This part sits between two vacuum flanges, puts them on one axis, stops them at a set distance and carries the O-ring that seals them. Sizes are from its axis and middle plane.

- Flanges: one on each side, with flat faces 1.95 mm from the middle plane when closed. Each has a recess 70 mm in diameter and 4.5 mm deep. Their axes must agree within 0.5 mm.
- O-ring: 75.57 mm bore, 5.33 mm cord (5.30 mm once stretched), centred on the middle plane. Fitted, it must measure 87.1 mm outside, grip by its own stretch and not roll off. Fitters change it by hand.
- Clear bore: at least 60 mm.
- Load: atmospheric pressure, 0.1 MPa, inward through the O-ring.
- Environment: high vacuum, dry air, nitrogen and argon, bakes at 150 °C. Surfaces must not hold water or trap gas.
- It must fit either way up.
- 2,000 a year, at low cost.

Two flanges and an O-ring fix most of this section. A 3.9 mm web is the metal stop, and a collar on each side enters a recess. At 69.7 mm the collars have 0.3 mm of play, so the flange axes differ by 0.3 mm at most. They stand 2 mm high, clear of the recess floor, with 0.3 mm chamfers to lead them in.

The O-ring's outside sets its seat: 87.1 − 2 × 5.30 = 76.5 mm, a stretch of 1.2%. The web runs out to 77.5 mm, so the edges of the hollow seat stand 0.5 mm over its root and hold the rubber. They are rounded to 0.25 mm, because the O-ring is stretched across them.

The bore is 66.8 mm. Hoop stress is only about 0.1 × 3.9 × 38 / 25 = 0.6 MPa, so the 1.45 mm collar wall is ample.

I turn it from 6061-T6 tube, which cuts faster than stainless steel and has no casting pores. It stays bare, since anodising holds water.

The model, in OpenSCAD:

```openscad
// Inner ring.

$fn = 96;

BORE_D = 66.8;
COLLAR_D = 69.7;
COLLAR_H = 2.0;  // the same on the underside
WEB_D = 77.5;
WEB_T = 3.9;  // the metal stop, at which the flanges squeeze the stretched O-ring by 26%
HEIGHT = WEB_T + 2 * COLLAR_H;
COLLAR_CHAMFER = 0.3;
SHOULDER_R = 0.2;  // between collar and web
SEAT_D = 76.5;  // root of the seat, which stretches the O-ring by 1.2%
SEAT_R = 2.7;
EDGE_R = 0.25;  // on the web's outer edges, which the O-ring passes

module collar_section() {
    translate([(BORE_D + COLLAR_D) / 4, 0])
        hull() {
            square([(COLLAR_D - BORE_D) / 2, HEIGHT - 2 * COLLAR_CHAMFER], center = true);
            square([(COLLAR_D - BORE_D) / 2 - 2 * COLLAR_CHAMFER, HEIGHT], center = true);
        }
}

// The rounded corners at the bore lie within the collar.
module web_section() {
    offset(r = EDGE_R) offset(delta = -EDGE_R)
        difference() {
            translate([BORE_D / 2, -WEB_T / 2])
                square([(WEB_D - BORE_D) / 2, WEB_T]);
            translate([SEAT_D / 2 + SEAT_R, 0])
                circle(SEAT_R);
        }
}

module section() {
    offset(r = -SHOULDER_R) offset(delta = SHOULDER_R)
        union() {
            collar_section();
            web_section();
        }
}

rotate_extrude($fn = 360)
    section();
```
